At the front of a 350 A welding torch, one small piece joins the neck to the contact tip. It carries current to the tip, guides the wire to it, and lets shielding gas out round it.

Measured forward from the neck's end face:
- Neck: M12 x 1.5 internal thread, 12 mm deep, 14.5 mm outside. Gas arrives through its middle, round a 4 mm wire liner that ends at 11.
- Contact tip: M6 stem, 8 mm long, whose shoulder must sit at 19.
- A ceramic sleeve surrounds the neck up to 4. Ahead of it is the gas nozzle, 16 mm bore.
- Gas: about 20 l/min, spread evenly.
- Current: 350 A at 80 % duty, next to the arc.
- Changed by hand with a spanner. 1,500 a year for new torches.

Heat and current point to copper, turned from bar. The M12 thread pulls a 14.5 mm shoulder flat against the neck, and that face carries much of the current. An undercut behind the thread lets the shoulder seat. The narrowest ring of metal is there, 10 mm outside and 7 mm inside: 40 mm². At 350 A that is 8.7 A/mm², acceptable over 2.5 mm of copper with thick metal on both sides.

A 7 mm bore from the rear leaves a gas passage round the liner. Four 2 mm holes at 6 mm, just ahead of the ceramic sleeve, turn the gas outward. Their 12.6 mm² is half the area round the liner, so they share the flow evenly: 20 l/min leaves at about 26 m/s, strikes the nozzle's wall and slows down.

The front has the M6 thread for the tip and two flats, 11 mm apart and 7 mm long, for the spanner.

The model, in build123d:

```python
"""Gas diffuser. z runs forward along its axis, and the neck's end face lies at z = 96."""

from dataclasses import dataclass, replace
from math import radians, sin, tan
from build123d import *

UP, DOWN, LEFT, RIGHT, FORE, AFT = (Vector(v) for v in ((0, 0, 1), (0, 0, -1), (0, 1, 0), (0, -1, 0), (1, 0, 0), (-1, 0, 0)))
LEAD_IN = 0.5
PITCH = {3: 0.5, 4: 0.7, 5: 0.8, 6: 1, 8: 1.25, 10: 1.5, 12: 1.5, 16: 2, 18: 1, 20: 1.5}  # M12, M18 and M20 are fine threads


def frame(origin, way, across=None):
    """The place whose z runs along way and whose x along across."""
    return Plane(origin, across or (LEFT if abs(Vector(way).X) > 0.5 else FORE), way).location


def point(place, *xyz):
    return (place * Pos(*xyz)).position


def heading(place, way):
    return point(place, *way) - place.position


def oblong(u0, u1, v0, v1, radius=0):
    return [(u0, v0, radius), (u1, v0, radius), (u1, v1, radius), (u0, v1, radius)]


def inset(corners, by, least=1):
    """The corners (u, v, radius) of an anticlockwise outline, moved inward."""
    moved = []
    for before, (u, v, radius), after in zip(corners[-1:] + corners[:-1], corners, corners[1:] + corners[:1]):
        into, out = (Vector(u, v) - Vector(before[:2])).normalized(), (Vector(after[:2]) - Vector(u, v)).normalized()
        shift = UP.cross(into + out) * (by / (1 + into.dot(out)))
        moved.append((u + shift.X, v + shift.Y, radius and max(radius - (by if into.cross(out).Z > 0 else -by), least)))
    return moved


@dataclass(frozen=True)
class Cut:
    """A machined feature. It starts at each of spots and goes depth deep; way points out of the metal.

    face: all above the spot; pocket: within corners; seat: round; bore: round, H7; fit: a bore with a lead-in; lead-in, spot face, hole, ream, tap: as named.
    """
    kind: str
    way: Vector
    spots: list
    d: float = 0
    depth: float = 0
    beyond: float = 0  # the tap drill's depth under a blind thread
    corners: list = None
    bare: bool = False  # a hole that nothing covers: its mouth is deburred with a countersink

    def moved(self, place):
        return replace(self, way=heading(place, self.way), spots=[point(place, *s) for s in self.spots])


def stepped(outside, inside):
    """A section from the steps (diameter, from z, to z) of the outside and of the bore."""
    up, down = ([(d / 2, z) for d, *ends in steps for z in ends] for steps in (outside, inside))
    return up + down[::-1]


GAS_WAY = 7
NECK_SLEEVE = 14.5
DIFFUSER_THREAD = 12
UNDERCUT_WIDE = 2.5
UNDERCUT_DEEP = 1
NECK_NOSE = 84, 96
DIFFUSER = stepped([(DIFFUSER_THREAD, 85, NECK_NOSE[1]), (NECK_SLEEVE, NECK_NOSE[1], 99), (12.5, 99, 115)], [(5, 85, 115)])


def plane_at(axis, level):
    """The sketch plane square to an axis: (y, z) on "x", (x, z) on "y", (x, y) on "z"."""
    return {"x": Plane.YZ.offset(level), "y": Plane.XZ.offset(-level), "z": Plane.XY.offset(level)}[axis]


def outline(corners, axis="y", level=0):
    """A sketch through corners (u, v) or (u, v, radius)."""
    bends = []
    for before, corner, after in zip(corners[-1:] + corners[:-1], corners, corners[1:] + corners[:1]):
        at, radius = Vector(corner[:2]), corner[2] if len(corner) > 2 else 0
        back, on = (Vector(before[:2]) - at).normalized(), (Vector(after[:2]) - at).normalized()
        half = radians(back.get_angle(on)) / 2
        bends.append((at + back * radius / tan(half), at + (back + on).normalized() * radius * (1 / sin(half) - 1), at + on * radius / tan(half)) if radius else (at,))
    sides = []
    for bend, following in zip(bends, bends[1:] + bends[:1]):
        sides += [Edge.make_three_point_arc(*bend)] if len(bend) > 1 else []
        sides += [Edge.make_line(bend[-1], following[0])] if (bend[-1] - following[0]).length > 1e-6 else []
    return plane_at(axis, level) * Face(Wire(sides))


def pad(axis, start, end, corners, draft=0, edge=0):
    """An extrusion along an axis from start to end, with draft, and its far edge rounded."""
    way = {"x": FORE, "y": LEFT, "z": UP}[axis] * (1 if end > start else -1)
    with BuildPart(mode=Mode.PRIVATE) as solid:
        if draft:
            loft([outline(corners, axis, start), outline(inset(corners, abs(end - start) * tan(radians(draft))), axis, end)], ruled=True)
        else:
            extrude(outline(corners, axis, start), abs(end - start), dir=way)
        if edge:
            fillet(solid.faces().sort_by(Axis((0, 0, 0), way))[-1].edges(), edge)
    return solid.part


def barrel(origin, way, section):
    """A section (radius, distance along way[, corner radius]) revolved about a line."""
    with BuildPart(mode=Mode.PRIVATE) as solid:
        revolve(outline(section), Axis.Z)
    return frame(origin, way) * solid.part


def cutters(cuts):
    """The solids that a list of machined features takes away."""
    solids = []
    for cut in cuts:
        r, core = cut.d / 2, (cut.d - PITCH.get(cut.d, 0)) / 2
        if cut.kind == "face":
            solids.append(Solid.make_cylinder(900, 40, Plane(cut.spots[0], z_dir=cut.way)))
        elif cut.kind == "pocket":
            k = [abs(round(v)) for v in cut.way].index(1)
            top = tuple(cut.spots[0])[k]
            solids.append(pad("xyz"[k], top, top - tuple(cut.way)[k] * cut.depth, cut.corners))
        else:
            mouth = [(r + LEAD_IN, 0), (r, -LEAD_IN)] if cut.kind in ("fit", "lead-in") else [(r, 0)]
            floor = [(core, -cut.depth), (core, -cut.depth - cut.beyond)] if cut.beyond else []
            tool = barrel((0, 0, 0), UP, [(0, 0), *mouth, (r, -cut.depth), *floor, (0, -cut.depth - cut.beyond)])
            solids += [Plane(spot, z_dir=cut.way).location * tool for spot in cut.spots]
    return solids


def chamfered(section, size=0.4):
    """The section with a lead-in on each square outside corner."""
    result = []
    for before, corner, after in zip(section[-1:] + section[:-1], section, section[1:] + section[:1]):
        at = Vector(corner)
        back, on = Vector(before) - at, Vector(after) - at
        square = abs(back.dot(on)) < 1e-6 and on.cross(back).Z > 0 and at.X > 0
        result += [(round(p.X, 4), round(p.Y, 4)) for p in (at + back.normalized() * size, at + on.normalized() * size)] if square else [corner]
    return result


def span(section, radius):
    """From and to z of the step that has this radius."""
    heights = [z for r, z in section if abs(r - radius) < 1e-6]
    return min(heights), max(heights)


GAS_GALLERY = Cut("hole", DOWN, [(0, 0, DIFFUSER[0][1])], GAS_WAY, 19)  # round the liner
DIFFUSER_FLATS = [Cut("pocket", UP, [(0, 0, 115)], depth=7, corners=oblong(*sorted((side * 5.5, side * 16)), -9, 9, 3.5)) for side in (-1, 1)]
DIFFUSER_CUTS = [GAS_GALLERY, *(Cut("hole", way, [way * 6.25 + UP * 102], 2, 3.5) for way in (FORE, LEFT, AFT, RIGHT)), Cut("tap", UP, [(0, 0, 115)], 6, 11), *DIFFUSER_FLATS]


def undercut(section, m):
    with BuildSketch(Plane.XY.offset(span(section, m / 2)[1] - UNDERCUT_WIDE)) as groove:
        Circle(m)
        Circle(m / 2 - UNDERCUT_DEEP, mode=Mode.SUBTRACT)
    return groove.sketch


section = DIFFUSER
cuts = DIFFUSER_CUTS
gaps = undercut(DIFFUSER, DIFFUSER_THREAD)
long = UNDERCUT_WIDE

with BuildPart() as piece:
    revolve(outline(chamfered(section)), Axis.Z)
    if gaps:
        extrude(gaps, long, dir=UP, mode=Mode.SUBTRACT)
    if cuts:
        add(cutters(cuts), mode=Mode.SUBTRACT)

result = piece.part
```
